Hose water must not get under the camera housing on top of a robotic mower. The housing's open foot measures 102 x 124 mm outside, with walls 2.5 mm thick, or 5 mm at the front, and its four screw bosses, 6.5 mm across and just inside the side walls, stand on four round pads, 5.6 mm across and 1.4 mm high, on a flat tray. Seen from the foot's front edge and centreline, the pads lie 14 and 92 mm back and 56 mm to each side, with a screw through each; a lead comes up through the tray 77 mm back on the centreline. The seal between foot and tray has to last for years outdoors, and 30,000 are needed a year.

The pads fix the gap at 1.4 mm, whatever the screws' torque. Closed-cell foam 2 mm thick is squeezed by 30% there. It seals against a painted casting and a moulded tray without needing either to be very flat.

The gasket is a frame with the foot's outline. It is 6 mm wide at front and rear, which covers the walls with some to spare if it is laid a little off. The sides are 12 mm wide, so that foam closes all round the four pads and the gasket stays on them. The side walls squeeze a strip 2.5 mm wide outboard of the pad holes, which stops hose water before it reaches the screws. The bosses overlap the foam by only 0.35 mm, too little to count as a seal. The pad holes are 5.8 mm, and the pads locate the gasket during assembly.

The middle is open, 90 x 100 mm, which leaves the lead free. A flat shape like this is cut from sheet on a steel-rule die.

The model, in FreeCAD:

```python
"""Camera gasket. The foot's front edge is at x = -72 and its centreline at y = 0; x runs to the rear, and z = 0 lies on the tray."""

import FreeCAD as App
import Part
from FreeCAD import Vector

CAMERA_X = -72
CAMERA_END = 30
GASKET_T = 2
CAMERA_SCREWS = [(x, s * 56) for x in (-58, 20) for s in (-1, 1)]


def slab(x0, x1, y0, y1, r):
    """A rectangle with rounded corners, GASKET_T thick."""
    box = Part.makeBox(x1 - x0, y1 - y0, GASKET_T, Vector(x0, y0, 0))
    upright = [e for e in box.Edges if abs(e.CenterOfMass.z - GASKET_T / 2) < 1e-6]
    return box.makeFillet(r, upright)


foot = slab(CAMERA_X, CAMERA_END, -62, 62, 2)
window = slab(CAMERA_X + 6, CAMERA_END - 6, -50, 50, 3)
holes = [Part.makeCylinder(5.8 / 2, GASKET_T, Vector(x, y, 0)) for x, y in CAMERA_SCREWS]
gasket = foot.cut([window, *holes])

result = gasket
Part.show(result)
```
